Please design the lid over the shoulder screws of our robot's upper arm. It keeps chips and fingers out and comes off when a fitter checks those screws or greases the joint.

It lies on a milled ring in the arm, flat from Ø166 to Ø196, concentric with the shoulder axis. The ring has eight M5 threads, 10 deep, evenly spaced on Ø180. The well around the ring is Ø208. Behind the ring's face the highest screw heads end 4 mm below it.

The lid turns with the arm and carries nothing, but a fitter may lean on its middle with 500 N. It sees oil mist and dust; the joint has its own grease seal, so the lid needn't be tight. We build 300 a year.

A flat disc is enough: the ring is flat, nothing stands above it, and no seal is asked for. I cut it by laser from 3 mm S235, holes included, so it needs no second operation before paint.

At Ø194 it ends 1 mm inside the ring's outer edge, so no rim overhangs into the well. The eight 5.5 mm holes on Ø180 leave 4.25 mm of metal outside them, and an M5 button head still sits fully on the disc.

Leaning on it is the only load. Taken as a plate resting freely on the ring's inner edge, 83 mm from the centre, it sinks about 0.3 mm under 500 N. The screw heads are 4 mm away, so it never touches them.

The part in FreeCAD (millimetres):

```python
"""Shoulder cover."""

import math
import FreeCAD as App
import Part
from FreeCAD import Vector

CLEAR = {3: 3.4, 4: 4.5, 5: 5.5, 6: 6.6, 8: 9, 10: 11, 12: 13.5}


def polar(radius, angle):
    return radius * math.cos(math.radians(angle)), radius * math.sin(math.radians(angle))


def bolt_circle(centre, pcd, count, start=None):
    """Evenly spaced spots, half a step off the x axis unless start is given."""
    first = 180 / count if start is None else start
    return [centre + Vector(*polar(pcd / 2, first + 360 * k / count), 0) for k in range(count)]


COVER_R = 97
COVER_T = 3
COVER_PCD = 180
COVER_HOLES = bolt_circle(Vector(0, 0, 0), COVER_PCD, 8, 0)

cover = Part.makeCylinder(COVER_R, COVER_T)
cover = cover.cut([Part.makeCylinder(CLEAR[5] / 2, COVER_T, spot) for spot in COVER_HOLES])

result = cover
Part.show(result)
```
